A field robot's cabinet has a roof in three sections. Design the end section; the same part, turned round, serves both ends, so 40 a year.

Datum: the centre line of the inner roof bow, y = 0, which the middle section shares. The outer bow is at y = 1,195. Both bows are 80 mm wide and level on top, with pilot holes for 4.8 mm tapping screws at x = 0 and ±800, y = 20 and 1,175. The end wall's outer face is at y = 1,237. The side walls' outer faces are at x = ±1,020.5, measured 18 mm below the bows' tops, and lean in by 2° going up.

The cabinet is a weldment, so expect errors of about 2 mm. Rain must run off outside the walls. A satellite antenna stands on one of the roofs by a magnetic foot. Nobody walks on it.

The magnetic foot rules out aluminium, so this is 2 mm DC01 sheet, laser cut, folded, welded at two corners and painted.

Three edges fold down by 20 mm and carry rain past the side and end walls. The fourth stays flat: it stops 0.5 mm short of the inner bow's centre line, where it meets the middle section over the bow. Both sheets are bedded there in butyl tape, which seals the 1 mm gap between them. Overall the sheet is 2,052 × 1,242.5 mm. The lips clear the side walls by about 3.5 mm and the end wall by 4, so a weldment 2 mm out still fits. Lips that ended with their bends would leave a gap 2.8 mm wide at each of the two outer corners. Rain would drip there only about 2 mm outside the walls, and a weldment 2 mm out takes that up. So the lips run on past their bends until they meet, and both corners are welded shut and ground flush before painting.

The six screw holes are 9 mm for 4.8 mm screws, which gives 2.1 mm of float each way. A 19 mm sealing washer still covers the hole by 2.9 mm at the worst place.

The part in build123d (millimetres):

```python
"""End roof. y = 0 is the cabinet's middle, so the inner bow's centre line lies at y = 597.5; z = 0 is the sheet's top."""

from functools import cache
from math import radians, tan
from build123d import *

BAY = 1195
BELT_X = 1070
BELT_Z = 1275
LEAN = 2
SKIN_T = 2
POST_W = 80
INNER_L = 3 * BAY + POST_W
ROOF_Z = 2711
ROOF_LIP = 20
ROOF_SCREW_XS, ROOF_SCREW_Y = (-800, 0, 800), 20
ROOF_HOLE_D = 9
ROOF_PLAY = (3, 4)


def about(size, middle=0):
    return middle - size / 2, middle + size / 2


def spot(axis, point, along):
    """A point that is given across an axis: (y, z) for x, (x, z) for y, (x, y) for z."""
    u, v = point
    return {"x": (along, u, v), "y": (u, along, v), "z": (u, v, along)}[axis]


def block(x, y, z, mode=Mode.ADD):
    with Locations(tuple(sum(span) / 2 for span in (x, y, z))):
        Box(*(abs(b - a) for a, b in (x, y, z)), mode=mode)


def boss(d, span, at=((0, 0),), axis="z", mode=Mode.ADD):
    turn = {"x": (0, 90, 0), "y": (90, 0, 0), "z": (0, 0, 0)}[axis]
    with Locations(*[spot(axis, point, sum(span) / 2) for point in at]):
        Cylinder(d / 2, abs(span[1] - span[0]), rotation=turn, mode=mode)


def holes(d, span, at=((0, 0),), axis="z"):
    boss(d, span, at, axis, Mode.SUBTRACT)


def outline(points, radius=0, plane=Plane.XY):
    """A sketch of straight lines, with all corners rounded to radius."""
    area = sum(a[0] * b[1] - b[0] * a[1] for a, b in zip(points, [*points[1:], points[0]]))
    with BuildSketch() as sketch:
        Polygon(*(points if area > 0 else points[::-1]), align=None)
        if radius:
            fillet(sketch.vertices(), radius)
    return plane * sketch.sketch


def bent(points, t, radii, plane=Plane.XY):
    """The section of a bent sheet whose thickness lies to the left of the points, with the inner radius of each bend."""
    line = [Vector(p) for p in points]
    lefts = [(b - a).normalized().rotate(Axis.Z, 90) for a, b in zip(line, line[1:])]
    pairs = zip([lefts[0], *lefts], [*lefts, lefts[-1]])
    other = [p + (a + b) * (t / (1 + a.dot(b))) for p, (a, b) in zip(line, pairs)]
    with BuildSketch() as sketch:
        add(outline([(p.X, p.Y) for p in line + other[::-1]]))
        for k, radius in enumerate(radii, 1):
            inner, outer = (other, line) if lefts[k - 1].cross(lefts[k]).Z > 0 else (line, other)
            for corner, r in ((outer[k], radius + t), (inner[k], radius)):
                fillet(sketch.vertices().sort_by_distance(corner)[0], r)
    return plane * sketch.sketch


def flange(a, b, deep, t):
    """Folds the edge from a to b of a sheet down by 90 degrees. The sheet's top is z = 0, and it lies left of the edge."""
    along = Vector(b) - Vector(a)
    plane = Plane(a, x_dir=along.rotate(Axis.Z, -90), z_dir=-along)
    extrude(bent([(2 * t, -deep), (2 * t, 0), (-t, 0)], t, [t], plane), along.length, dir=along)


def pan(x, y, deep, t, sides="nesw"):
    """A sheet under z = 0 with the named sides folded down; x and y are its outside sizes."""
    x0, x1 = x[0] + 2 * t * ("w" in sides), x[1] - 2 * t * ("e" in sides)
    y0, y1 = y[0] + 2 * t * ("s" in sides), y[1] - 2 * t * ("n" in sides)
    block((x0, x1), (y0, y1), (-t, 0))
    edges = {"s": ((x0, y0), (x1, y0)), "e": ((x1, y0), (x1, y1)), "n": ((x1, y1), (x0, y1)), "w": ((x0, y1), (x0, y0))}
    for side in sides:
        flange(*edges[side], deep, t)


def wall_x(z):
    """The cabinet's half width at height z."""
    return BELT_X - (z - BELT_Z) * tan(radians(LEAN))


ROOF_HALF = round(wall_x(ROOF_Z - ROOF_LIP)) + ROOF_PLAY[0] + SKIN_T
ROOF_END = INNER_L / 2 + 2 * SKIN_T + ROOF_PLAY[1]


def roof_holes(ys):
    return [(x, y) for y in ys for x in ROOF_SCREW_XS]


END_ROOF_HOLES = roof_holes(about(BAY - 2 * ROOF_SCREW_Y, BAY))


@cache
def make_end_roof():
    """The lips run on to meet at the outer corners, which are welded tight and ground flush. The weld over them is drawn square"""
    x, y, t = ROOF_HALF, ROOF_END, SKIN_T
    with BuildPart() as part:
        pan(about(2 * ROOF_HALF), (BAY / 2 + 0.5, ROOF_END), ROOF_LIP, SKIN_T, "new")
        for s in (-1, 1):
            block((s * (x - 2 * t), s * x), (y - 2 * t, y), (-ROOF_LIP, -t))
            block((s * (x - 2 * t), s * (x - t)), (y - 2 * t, y - t), (-ROOF_LIP, -2 * t), Mode.SUBTRACT)  # keeps the lips' room for the walls
        holes(ROOF_HOLE_D, (-SKIN_T, 0), END_ROOF_HOLES)
    return part.part


result = make_end_roof()
```
